- Drives a ribbed belt from a vertical motor shaft that hangs downward. Heights count up from the shaft's lower end.
- Shaft: 24 mm, with an 8 x 7 x 40 mm parallel key sunk 4 mm, from 3 to 43 mm up. There is no shoulder or end thread; the shaft may be spotted at fitting.
- Belt: PJ profile, four ribs at 2.34 mm pitch, 711 mm long, its middle 22.5 mm up.
- Driven pulley: 56 mm across, 210 mm away, to run at 7000 rpm or more.
- Motor: 1.5 kW at 3520 rpm, 4.1 N m, up to three times that at starting.
- Room: 69 mm radius, belt included, and no higher than 32 mm up.
- The pulley must neither drop nor creep.
- Dry, closed housing. 200 a year.

Belt length and centres settle the diameter. With 56 mm at the far end, 125 mm gives a path of about 710 mm, and 3520 x 125 / 56 = 7860 rpm.

I turn it from aluminium 6061-T6. It weighs about 0.45 kg, a third of a steel one, which spares the motor's bearing. The key bears on about 22 x 3 mm, so 4.1 N m presses with 5 MPa, and starting with 15 MPa.

The rim is 13 mm wide and leaves 2 mm beside the outer grooves. Below it a 44 mm hub, 14 mm long, makes room for an M8 set screw opposite the key. Its 10 mm wall holds the screw by 7 mm of thread. A cone point in a spotted dimple holds the height positively, where friction alone could let the pulley creep down.

The bore goes right through, so the keyway can be broached in one pass.

The model, in CadQuery:

```python
"""Motor pulley. Heights count up from the hub's lower face, which sits 2 mm above the shaft's lower end."""

from math import radians, tan
import cadquery as cq

EDGE = 0.5  # broken edge
MOTOR_SHAFT_D = 24
BIG_D = 125
RIM_H = 13
HUB_H = 14
BIG_HUB = 44
RIBS = 4
RIB_PITCH = 2.34
RIB_ANGLE = 40
RIB_ROOT = 0.4
RIB_DEEP = 2.1
MOTOR_KEY = (8, 7, 40, 4)
KEY_PLAY = 0.3


def keyway_to(key, bore):
    return bore / 2 - key[3] + key[1] + KEY_PLAY


RIB_HEIGHTS = [HUB_H + RIM_H / 2 + (i - (RIBS - 1) / 2) * RIB_PITCH for i in range(RIBS)]


def rib(r, z, deep):
    """Flanks of one PJ groove in a rim of radius r, down to that depth."""
    half = [(r - down, RIB_ROOT / 2 + (RIB_DEEP - down) * tan(radians(RIB_ANGLE / 2))) for down in (0, deep)]
    return [(x, z - w) for x, w in half] + [(x, z + w) for x, w in half[::-1]]


d = BIG_D
hub = BIG_HUB
bore = MOTOR_SHAFT_D
key = MOTOR_KEY
top = HUB_H + RIM_H

# Half section, with the broken edges and the grooves
profile = [
    (bore / 2 + EDGE, 0),
    (hub / 2 - EDGE, 0),
    (hub / 2, EDGE),
    (hub / 2, HUB_H),
    (d / 2 - EDGE, HUB_H),
    (d / 2, HUB_H + EDGE),
    *[point for z in RIB_HEIGHTS for point in rib(d / 2, z, RIB_DEEP)],
    (d / 2, top - EDGE),
    (d / 2 - EDGE, top),
    (bore / 2 + 0.3, top),
    (bore / 2, top - 0.3),
    (bore / 2, EDGE),
]
pulley = cq.Workplane("XZ").polyline(profile).close().revolve(360, (0, 0, 0), (0, 1, 0))

keyway = cq.Workplane("XY").box(keyway_to(key, bore), key[0], 200, centered=(False, True, True))

# Radial hole through the hub wall, opposite the keyway
screw_hole = cq.Workplane("YZ", origin=(0, 0, HUB_H / 2)).circle(8 / 2).extrude(-hub / 2)

result = pulley.cut(keyway).cut(screw_hole)
```
